This is the control face of a benchtop chiller, read and worked by people standing over it. The datum is on the centreline in the cabinet's front plane, 500 mm above the bench. Face positions are (right, up the face) in mm.

- Front panel: its upper edge is 112.5 below the datum. Its 1.2 mm cheeks, outer faces ±184, start 3.2 behind the front plane.
- Bulkhead flange: 12.8 above the datum, with 4 mm screws 21 back at ±127. The lid's catch rests 14 above.
- Window panes: 40 × 30 at (-133,-31), 62 × 30 at (79,-31), held by the 334 × 99 film that is glued on the face.
- Keys, 18 square: (134,-66), (-72,-31). Knob bushing, 7 mm: (134,-31).
- Four 3 mm lamps: (-98,-19) downwards, pitch 8.
- Circuit board 12 behind the face, on posts at (-155,-80), (-88,-13), (-55,-45), (-55,-80), (30,-13), (30,-80), (150,-13), (150,-80).
- Project at most 120 forward.
- 3,000 a year.

People look down on this face, so it leans back by 20°. Over a 110 mm slope that brings the lower edge 110 × sin 20° = 38 mm forward, well inside the limit.

Slope, underside, both cheeks and the upper strip with its flange are one blank of 1.2 mm DC01 steel with five bends. The cheeks are slanted, so the outline is cut by laser. The edges to be welded end within 0.5 mm of the front panel, close enough for a torch seam. Powder coating follows the welding, which would burn it.

The top flange runs back to 31 mm and lies on the bulkhead's flange. Two 4.5 mm holes let the screws there clamp the console at its top as well.

The window openings leave 0.3 mm round each pane, and the 19 mm key openings leave 0.5 mm round each key, so keys move without rubbing. Eight 4.2 mm holes take pressed-in posts for the board. The face tapers to 340 mm at its lower edge.

The model, in CadQuery:

```python
"""Console. The origin is on the bench, 500 mm below the datum; x runs back, y to the left and z up."""

from math import cos, degrees, radians, sin, tan
import cadquery as cq

SIDES = (-1, 1)
HW = 184
H = 514
T = 1.2
R = 2
BEND = R + T
LID_PIN_X = 21
LID_PIN_Y = 127
NECK_Z, SLOPE, SLOPE_L, TIP_HW, CHIN_Z = 500, 20, 110, 170, 387.5
CONSOLE = cq.Plane(origin=(0, 0, NECK_Z), xDir=(0, -1, 0), normal=(-cos(radians(SLOPE)), 0, sin(radians(SLOPE))))
WINDOWS = {"small": ((-133, -31), 36, 26), "large": ((79, -31), 58, 26)}
KNOB_AT, KEYS_AT, KEY = (134, -31), [(134, -66), (-72, -31)], 18
LAMPS_AT = [(-98, -19 - 8 * k) for k in range(4)]
DISPLAY_POSTS = [(-155, -80), (-88, -13), (-55, -45), (-55, -80), (30, -13), (30, -80), (150, -13), (150, -80)]
LID_PINS = [(LID_PIN_X, s * LID_PIN_Y) for s in SIDES]


def trim(face, at, way):
    """The part of a polygon that lies beyond a point in a direction."""
    kept = []
    for p, q in zip(face, face[1:] + face[:1]):
        u, v = (p - at).dot(way), (q - at).dot(way)
        if u >= 0:
            kept.append(p)
        if u * v < 0:
            kept.append(p + (q - p) * (u / (u - v)))
    return kept


def folded(*faces):
    """Sheet with slanted bends, from its outer faces (anticlockwise); each face begins with the edge that it shares with an earlier one."""
    faces = [[cq.Vector(p) for p in f] for f in faces]
    out = [(f[1] - f[0]).cross(f[2] - f[1]).normalized() for f in faces]
    skins, bends = list(faces), []
    for k, (a, b, *_) in list(enumerate(faces))[1:]:
        j = next(j for j in range(k) if all(abs((p - faces[j][0]).dot(out[j])) < 1e-6 for p in (a, b)))
        into = {j: (b - a).cross(out[j]).normalized(), k: out[k].cross(b - a).normalized()}
        angle, radius = out[j].getAngle(out[k]), BEND if into[k].dot(out[j]) < 0 else -R
        back = abs(radius) * tan(angle / 2)
        for i, way in into.items():
            skins[i] = trim(skins[i], a + way * back, way)
        root = cq.Plane(origin=a + into[j] * back, xDir=b - a, normal=into[j])
        bends.append(
            cq.Workplane(root)
            .rect((b - a).Length, -T, centered=False)
            .revolve(degrees(angle), (0, -radius), (-radius, -radius))
        )
    panels = []
    for f, n in zip(skins, out):
        plane = cq.Plane(origin=f[0], xDir=f[1] - f[0], normal=n)
        panels.append(cq.Workplane(plane).polyline([plane.toLocalCoords(p) for p in f]).close().extrude(-T))
    first, *others = [piece.val() for piece in panels + bends]
    return cq.Workplane(obj=first.fuse(*others).clean())


tip, root, w, full = CONSOLE.toWorldCoords((0, -SLOPE_L)), BEND - 0.5, HW - 4, HW - T - 0.2
neck, chin = CONSOLE.origin, cq.Vector(-0.4, 0, CHIN_Z - 1.5)
high, low = CONSOLE.toWorldCoords((0, -4)), CONSOLE.toWorldCoords((0, 4 - SLOPE_L))


def wide(x):
    return HW - (HW - TIP_HW) * (BEND - x) / (BEND - tip.x)


def rim(q, s, inset=0):
    return cq.Vector(q.x, s * (wide(q.x) - inset), q.z)


def cheek(s):
    return [rim(low, s), rim(high, s), rim(cq.Vector(root, 0, high.z), s), rim(cq.Vector(root, 0, CHIN_Z + 0.2), s)]


sheet = folded(
    [rim(neck, -1), rim(neck, 1), rim(tip, 1), rim(tip, -1)],
    [(0, w, NECK_Z), (0, -w, NECK_Z), (0, -w, NECK_Z + 2), (0, -full, NECK_Z + 2), (0, -full, H), (0, full, H), (0, full, NECK_Z + 2), (0, w, NECK_Z + 2)],
    [(0, full, H), (0, -full, H), (31, -full, H), (31, full, H)],
    [rim(tip, -1, 2.5), rim(tip, 1, 2.5), rim(chin, 1, 2.5), rim(chin, -1, 2.5)],
    cheek(1),
    [cheek(-1)[k] for k in (1, 0, 3, 2)],
)

for at, w, h in WINDOWS.values():
    sheet = sheet.cut(cq.Workplane(CONSOLE).pushPoints([at]).rect(w + 4.6, h + 4.6).extrude(-T))

keys = cq.Sketch().push(KEYS_AT).rect(KEY + 1, KEY + 1).reset().vertices().fillet(4.5)
sheet = sheet.cut(cq.Workplane(CONSOLE).placeSketch(keys).extrude(-T))

for d, places in ((10, [KNOB_AT]), (3.2, LAMPS_AT), (4.2, DISPLAY_POSTS)):
    sheet = sheet.cut(cq.Workplane(CONSOLE).pushPoints(places).circle(d / 2).extrude(-T))

result = sheet.cut(cq.Workplane("XY", origin=(0, 0, H)).pushPoints(LID_PINS).circle(4.5 / 2).extrude(-T))
```
